A mains supply board, 266 x 89, is mounted over an earthed steel deck with 6.8 of air between them. Its bus reaches 380 V. A lead left too long, or a washer dropped underneath, must not connect the board to the deck. Provide a barrier that lies on the deck under the whole board; 1,500 a year.

From the board's front left corner, with x back and y right (left and right as seen from behind), standoffs 4.2 across rise from the deck at x 6 and 104, y 6 and 83, and at x 193 and 249, y 6, 41 and 83. A screw with a head 8 across sits on the deck at (116, 16) and must bear on bare metal. The air may reach 60 °C, and the barrier must not feed a fire.

Flame-retardant polycarbonate film answers both the voltage and the fire risk, and it is far from softening at 60 °C. At 0.5 mm it is stiff enough to lie flat and tough enough to resist a trimmed lead. It takes little of the 6.8 mm gap: 6.3 mm remains.

A steel-rule die cuts it in one stroke. The outline equals the board's, with 1 mm corner radii. Ten holes of 5 mm drop over the standoffs with 0.4 mm to spare all round, so the sheet goes down without force and little steel is left bare. One 10 mm hole clears the screw head by 1 mm all round and lets it clamp directly on the deck. The narrowest strip, between a standoff hole and the edge, is 3.5 mm, which die cutting handles without tearing.

The model, in OpenSCAD:

```openscad
// Insulator, centred on the origin, its underside at z = 0; x runs back and y right.
// The outline and holes are listed in the case's coordinates, where the board's
// front left corner is at (30, -91).

$fn = 96;

PILLARS = [[146, -75], [146, 75], [303, -50], [325, 75]];
CHOKE_AT = [251, -29];
CHOKE_PITCH = [56, 42];
PILLAR_HOLE = 10;
SUPPLY = [30, 296, -91, -2];
SUPPLY_SCREWS = grid([223, 279], [-85]);
BEARING_HOLES = grid([36, 134], [-85, -8, 76]);
INSULATOR = 0.5;

function grid(xs, ys) = [for (x = xs, y = ys) [x, y]];
function about(at, offsets) = [for (offset = offsets) at + offset];
function middle(outline) = [outline[0] + outline[1], outline[2] + outline[3]] / 2;
function size(outline) = [outline[1] - outline[0], outline[3] - outline[2]];

CHOKE_FEET = grid([-CHOKE_PITCH[0] / 2, CHOKE_PITCH[0] / 2],
                  [-CHOKE_PITCH[1] / 2, CHOKE_PITCH[1] / 2]);
CHOKE_SCREWS = about(CHOKE_AT, CHOKE_FEET);
SUPPLY_HOLES = concat([for (point = BEARING_HOLES) if (point[1] <= SUPPLY[3]) point],
                      SUPPLY_SCREWS, CHOKE_SCREWS);
INSULATOR_HOLES = [[5, SUPPLY_HOLES], [PILLAR_HOLE, [PILLARS[0]]]];

// Rectangle with rounded corners, centred on the origin.
module pad(sides, radius) {
    offset(r = radius)
        square(sides - 2 * [radius, radius], center = true);
}

// Circles of each diameter at their points.
module pierce(holes) {
    for (hole = holes, point = hole[1])
        translate(point)
            circle(d = hole[0]);
}

linear_extrude(INSULATOR)
    difference() {
        pad(size(SUPPLY), radius = 1);
        translate(-middle(SUPPLY))
            pierce(INSULATOR_HOLES);
    }
```
